The driver of a remote-controlled tracked carrier steers by a picture from its nose, by day and night. This unit supplies the picture and the light for it.

- It mounts on a flat upright panel, on two M6 studs 90 mm apart on a level line. Each stud has a weld collar 10 mm across and 1 mm high.
- From the midpoint between the studs, a tube guard leaves a window 140 mm to each side, 118 mm up and 87 mm down. The guard's bars stand 75 to 95 mm in front of the panel.
- Behind the guard, a level tube 32 mm across lies against the panel above the studs. Its underside is 55 mm above their line.
- The bars must not block the view, and nothing may stand out beyond them.
- Supply 24 V; composite video out.
- Rain, mud splash and hose water, at least IP65.
- 100 a year.

At 100 a year the camera is bought complete, in an aluminium housing, and this fixes its outline.

The view sets the reach. The head's face stands 88 mm from the panel, between the front and rear faces of the guard's bars, so they stay out of the picture. The hood adds 6 mm and ends at 94, still inside the guard's 95.

Head and lamp share one 24 mm arm. The head, 54 x 42 x 50 mm, sits 27 mm above the studs' line. The round 58 mm lamp sits 27 mm below it. Both fit the window with room to spare. The tube on the panel is closer: the head's top, 48 mm up, stays 7 mm below its underside, and the head's back, 38 mm from the panel, stands 6 mm in front of it.

The hood covers the top and sides of the face and is open below, where water can drain.

The foot is 4 mm thick with 6.6 mm holes, recessed 1.5 mm on the back so that it lies flat over the studs' collars.

The model, in build123d:

```python
"""Camera. A hooded head over a round lamp, on one arm. It looks along z, and y is up."""

from build123d import *

RIGHT, LEFT = SIDES = (-1, 1)
UP = (Align.CENTER, Align.CENTER, Align.MIN)
DOWN = (Align.CENTER, Align.CENTER, Align.MAX)
CLEAR = {3: 3.4, 4: 4.5, 5: 5.5, 6: 6.6, 8: 9, 10: 11, 12: 13, 16: 17, 20: 20.5}  # holes for bolts
CAMERA_STUD = 45
STUD_COLLAR = (10, 1)
CAMERA_HEAD, CAMERA_LAMP, CAMERA_OUT, CAMERA_RISE = (54, 42, 50), (58, 40), 88, 27  # the head stands so far over the foot, and its round lamp as far under it


def outline(points, radius=0, plane=Plane.XY):
    """A polygon; a third number rounds that corner, radius the others."""
    with BuildSketch(plane) as shape:
        with BuildLine():
            Polyline(*[p[:2] for p in points], close=True)
        make_face()
        for p in points:
            if r := (p[2] if len(p) > 2 else radius):
                fillet(shape.vertices().sort_by_distance((*p[:2], 0))[0], r)
    return shape.sketch


def half_section(points):
    return outline(points, plane=Plane.XZ)


(width, height, depth), (lamp, bowl) = CAMERA_HEAD, CAMERA_LAMP
with BuildPart() as camera:
    with Locations((0, CAMERA_RISE, CAMERA_OUT)):
        Box(width, height, depth, align=DOWN)
    fillet(camera.edges().filter_by(Axis.Z), 14)
    fillet(camera.edges().group_by(Axis.Z)[0], 8)
    with BuildSketch(Plane.XY.offset(CAMERA_OUT)):  # hood
        with Locations((0, CAMERA_RISE)):
            RectangleRounded(width, height, 14)
            with Locations((0, -4)):
                RectangleRounded(width - 5, height + 3, 11.5, mode=Mode.SUBTRACT)
    extrude(amount=6)
    with Locations((0, CAMERA_RISE, CAMERA_OUT)):  # lens
        Cylinder(15, 4, align=UP)
        Cone(7, 12, 4, align=UP, mode=Mode.SUBTRACT)
    with BuildPart(mode=Mode.PRIVATE) as light:
        r = lamp / 2
        revolve(half_section([(0, -bowl), (r - 3, -bowl, 18), (r - 3, -8), (r, -8), (r, 4, 2), (r - 5, 4), (r - 5, 1), (0, 1)]), Axis.Z)
    with Locations((0, -CAMERA_RISE, CAMERA_OUT)):
        add(light.part)
    with BuildSketch():  # foot
        RectangleRounded(2 * CAMERA_STUD + 18, 24, 6)
    extrude(amount=4)
    Cylinder(12, CAMERA_OUT - 14, align=UP)  # arm
    with Locations(*[(way * CAMERA_STUD, 0) for way in SIDES]):
        Hole(CLEAR[6] / 2)
        Cylinder(STUD_COLLAR[0] / 2 + 0.5, STUD_COLLAR[1] + 0.5, align=UP, mode=Mode.SUBTRACT)

result = camera.part
```
